A lock lever 11.0 mm wide, with a 2.5 mm bore, pivots inside a sheet metal channel whose 1 mm walls stand 11.3 mm apart. Design the pin it turns on. The front wall has a 2.5 mm hole and the back wall a 1.7 mm hole, on one axis. The pin goes in from the front once the lever is in place, and must then stay for good without pinching the channel onto the lever. The lock can pull on the lever with 480 N across the pin, two thirds of it on the back wall. The handle is already hardened and painted by then, so there can be no heat. It lives outdoors, and 50,000 tools a year take one each.

The two hole sizes suggest a stepped pin. The 2.46 mm shank passes through the front wall and the lever, and its shoulder stops on the inside of the back wall. A 1.66 mm tail goes on through the 1.7 mm hole and is riveted there, to a head 2.6 mm across and 0.5 mm high.

Riveting squeezes only the back wall between shoulder and head. The front wall just guides the shank, so the channel keeps its width and the lever stays free.

The tail is the weakest section. Two thirds of 480 N over 2.16 mm² is 148 MPa in shear, about where annealed 304 stainless yields. Forming the tail cold hardens it, but this is the spot to test. 304 still spreads without cracking.

The blank is cold headed from wire. The front end stands 0.2 mm proud of the wall and is chamfered, so it leaves no sharp edge.

CAD program (OpenSCAD, mm):

```openscad
// Lever pin.

$fn = 96;

SHEET = 1;
TOOL_T = 2;
SHIM_T = 0.2;
TIP_ROOM = 2.5;
INSIDE = 4 * (TOOL_T + SHIM_T) + TIP_ROOM;
Z_IN = INSIDE / 2;
Z_WALL = Z_IN + SHEET;
TAIL_HOLE = 1.7;
PIN_BORE = 2.5;
FIT = 0.04;
PIN_HEAD = [2.6, 0.5];  // a shouldered pin, riveted into the back wall only
PIN_PROUD = 0.2;

// From the pin's front end to the root of its tail.
function pin_profile() =
    let (shank = (PIN_BORE - FIT) / 2, end = -Z_WALL - PIN_PROUD)
    [
        [0, end],
        [shank - PIN_PROUD, end],
        [shank, -Z_WALL],
        [shank, Z_IN],
        [(TAIL_HOLE - FIT) / 2, Z_IN]
    ];

module pin() {
    tail = (TAIL_HOLE - FIT) / 2;
    head = PIN_HEAD[0] / 2;
    top = Z_WALL + PIN_HEAD[1];

    rotate_extrude()
        polygon(concat(
            pin_profile(),
            [[tail, Z_WALL], [head, Z_WALL], [head, top], [0, top]]
        ));
}

pin();
```
